- Shields the top of a safety laser scanner on the nose of a driverless tractor from knocks.
- Datum: the flat front face of the body behind it, the vehicle's centre plane, and the floor.
- The body has M5 nuts at ±88 mm, 296 mm high.
- The scanner's round window is 94 mm across, its axis 65 mm ahead of the face, its top about 285 mm high.
- The beam leaves 246 mm high, sweeps 270 degrees and dips 3 degrees forward. Nothing may stand between 235 and 260 mm.
- The nose's underside is 325 mm high.
- One per vehicle, 40 a year; it must come off to clean the window.

Only a band above the beam may be covered, so the guard is a low bow that wraps the window's top and leaves the scan free. It runs from 268 to 310 mm high: 8 mm above the forbidden zone, past the window's top, and 15 mm under the nose.

One strip of 2 mm DC01 is laser cut and bent. Its sides stand 140 mm apart outside, which leaves 21 mm to the window. The front is rounded to a 110 mm inside radius and reaches 135 mm ahead of the body, so a knock meets a smooth curve well before the glass.

Each end turns out into a flange with one 5.5 mm hole. Two screws from the front free the guard for cleaning. All bend lines are parallel, so a plain press brake makes them.

CAD program (CadQuery, mm):

```python
"""Upper guard. x = 0 is the vehicle's centre plane and z = 0 the floor; y runs rearward, and the body's front face lies at y = 125."""

import math
import cadquery as cq

SLOT_Z = 275
NOSE_Z = 325
FRONT_Y = 125
SKIN = 2
GUARD_HALF, GUARD_Y, GUARD_R, GUARD_SCREW_X, GUARD_SCREW_Z = 70, (12, -24), 110, 88, (210, 296)
CLEAR = {3: 3.4, 4: 4.5, 5: 5.5, 6: 6.6, 8: 9, 10: 11, 12: 13.5, 16: 17.5}

bottom = SLOT_Z - 7
top = NOSE_Z - 15
screw_z = GUARD_SCREW_Z[1]


def hoop(inset):
    """The solid block within the guard's outer face, moved inwards by inset."""
    slope = math.atan2(GUARD_Y[0] - GUARD_Y[1], GUARD_HALF)
    lift = inset / math.cos(slope)
    half = GUARD_HALF - inset
    corner_y = GUARD_Y[0] + lift - inset * math.tan(slope)
    return (
        cq.Workplane("XY", origin=(0, 0, bottom))
        .polyline([
            (-half, FRONT_Y),
            (-half, corner_y),
            (0, GUARD_Y[1] + lift),
            (half, corner_y),
            (half, FRONT_Y),
        ])
        .close()
        .extrude(top - bottom)
        .edges("|Z and (not >Y) and (not <Y)")
        .fillet(2 * SKIN - inset)
        .edges("|Z and <Y")
        .fillet(GUARD_R + SKIN - inset)
    )


def bends(y):
    """Picks the upright edges where the flanges meet the sides, at a given y."""
    return lambda e: abs(e.Center().x) < GUARD_HALF + 1 and abs(e.Center().y - y) < 0.01


flanges = cq.Workplane("XY", origin=(0, FRONT_Y - SKIN / 2, bottom)).box(
    2 * (GUARD_SCREW_X + 12), SKIN, top - bottom, centered=(True, True, False)
)
screws = (
    cq.Workplane("XZ", origin=(0, FRONT_Y, 0))
    .pushPoints([(side * GUARD_SCREW_X, screw_z) for side in (1, -1)])
    .circle(CLEAR[5] / 2)
    .extrude(SKIN)
)

bow = hoop(0).union(flanges).cut(hoop(SKIN))
bow = bow.edges("|Z").filter(bends(FRONT_Y - SKIN)).fillet(SKIN)
bow = bow.edges("|Z").filter(bends(FRONT_Y)).fillet(2 * SKIN)
bow = bow.cut(screws)

result = bow
```
